- Houses the electronics of a buoy on a shelf inside its hull, where the air is damp and a leak may drip on it.
- Datum: the middle of the box's underside.
- Two circuit boards, 86 × 80 and 68 × 80 mm, 1.6 mm thick, with M3 holes 4 mm in from each corner. Parts rise 16 mm above them.
- Five M16 cable glands with 9 mm of thread face +y, toward the cables. Two M16 sockets with 11 mm of thread and an M16 switch with 23 mm go in other sides. Their inside nuts are 5 mm thick and 20 mm across flats.
- A separate lid closes the top on a foam gasket, with M4 screws on a 174 × 94 mm pattern.
- The shelf has M5 threads at x = ±105 mm. It is a 370 mm disc centred 88 mm toward +y; other gear begins 110 mm that way.
- 20 a year.

Eight sealed ports, eight board posts and two feet would mean a lot of drilling in a bought box, and a mould can't pay at 20 a year. Sintered PA12 gives them all in one piece, undercuts included.

The body is 190 × 110 × 50 mm, so both boards lie side by side. Walls are 3 mm: with a 5 mm nut they use 8 of the glands' 9 mm of thread. At the top the wall widens inward to 6 mm, as a land for the gasket. The glands stand 30 mm apart, which leaves about 7 mm between the corners of their nuts.

At the switch the wall grows 9 mm outward in a boss 24 mm across, with the hole right through. On a plain wall the switch's thread would reach 7 mm in over the larger board's edge with its underside at 22 mm, but parts there may rise to 28.6 mm, so they could collide by 6.6 mm. On the boss the switch ends 2 mm short of the board, and wall and nut use 17 of its 23 mm of thread.

Posts lift the boards to 11 mm and take melted-in M3 inserts, since screws would wear threads in nylon. Solid pads in the corners take M4 inserts for the lid, outside the sealed room. Two lugs, 5 mm thick, reach the shelf's threads, so no fixing hole goes through the floor.

The part in CadQuery (millimetres):

```python
"""Control box."""

import cadquery as cq

CLEAR = {3: 3.4, 4: 4.5, 5: 5.5, 6: 6.6, 8: 9, 12: 13}  # clearance holes
BOX_L = 190
BOX_W = 110
BOX_H = 50
BOX_R = 8
BOX_WALL = 3
BOX_RIM = 6
BOX_SCREWS = (174, 94)
BOX_LUG_X = 105
BOX_LUG_T = 5
PORT_D = 16
PORT_Z = 30
GLAND_X = (-60, -30, 0, 30, 60)
SOCKET_X = (-18, 34)
SWITCH_Y = -22
SWITCH_BOSS_D = 24
SWITCH_BOSS_L = 9  # keeps the switch's thread clear of the driver board
BOX_CORNER = 15.5
BOARD_Z = 11
BOARD_INSET = 4
DRIVER_BOARD, DRIVER_AT, CONTROL_BOARD, CONTROL_AT = (86, 80), (-36, -2), (68, 80), (45, -2)


def corners(length, width):
    return [(x * length / 2, y * width / 2) for x in (-1, 1) for y in (-1, 1)]


BOARD_SCREWS = [
    (at[0] + x, at[1] + y)
    for size, at in ((DRIVER_BOARD, DRIVER_AT), (CONTROL_BOARD, CONTROL_AT))
    for x, y in corners(size[0] - 2 * BOARD_INSET, size[1] - 2 * BOARD_INSET)
]


def box_room(inset, height):
    """The room inside a wall that is `inset` thick, with a pad left at each cover screw."""
    pads = (
        cq.Workplane("XY")
        .pushPoints(corners(BOX_L, BOX_W))
        .rect(2 * BOX_CORNER, 2 * BOX_CORNER)
        .extrude(2 * BOX_H)
        .edges("|Z")
        .fillet(5)
    )
    return (
        cq.Workplane("XY", origin=(0, 0, BOX_WALL))
        .rect(BOX_L - 2 * inset, BOX_W - 2 * inset)
        .extrude(height)
        .cut(pads)
    )


lugs = (
    cq.Workplane("XY")
    .pushPoints([(-BOX_LUG_X + 2, 0), (BOX_LUG_X - 2, 0)])
    .rect(20, 20)
    .extrude(BOX_LUG_T)
    .edges("|Z")
    .fillet(4)
    .pushPoints([(-BOX_LUG_X, 0), (BOX_LUG_X, 0)])
    .circle(CLEAR[5] / 2)
    .cutBlind(BOX_LUG_T)
)
posts = cq.Workplane("XY").pushPoints(BOARD_SCREWS).circle(3.5).extrude(BOARD_Z)
board_holes = cq.Workplane("XY", origin=(0, 0, BOARD_Z)).pushPoints(BOARD_SCREWS).circle(4 / 2).extrude(-7)
cover_holes = cq.Workplane("XY", origin=(0, 0, BOX_H)).pushPoints(corners(*BOX_SCREWS)).circle(5 / 2).extrude(-10)

switch = cq.Workplane("YZ", origin=(-BOX_L / 2 - SWITCH_BOSS_L, SWITCH_Y, PORT_Z))
switch_boss = switch.circle(SWITCH_BOSS_D / 2).extrude(SWITCH_BOSS_L)

# deep enough for the switch's boss; the other drills end in the room
port_r = PORT_D / 2 + 0.25
port_depth = SWITCH_BOSS_L + BOX_WALL
switch_port = switch.circle(port_r).extrude(port_depth)
gland_ports = (
    cq.Workplane("XZ", origin=(0, BOX_W / 2, PORT_Z))
    .pushPoints([(x, 0) for x in GLAND_X])
    .circle(port_r)
    .extrude(port_depth)
)
socket_ports = (
    cq.Workplane("XZ", origin=(0, -BOX_W / 2, PORT_Z))
    .pushPoints([(x, 0) for x in SOCKET_X])
    .circle(port_r)
    .extrude(-port_depth)
)

result = (
    cq.Workplane("XY")
    .rect(BOX_L, BOX_W)
    .extrude(BOX_H)
    .edges("|Z")
    .fillet(BOX_R)
    .cut(box_room(BOX_WALL, BOX_H - 2 * BOX_WALL))
    .cut(box_room(BOX_RIM, BOX_H))
    .union(lugs)
    .union(posts)
    .cut(board_holes)
    .cut(cover_holes)
    .union(switch_boss)
    .cut(gland_ports)
    .cut(socket_ports)
    .cut(switch_port)
)
```
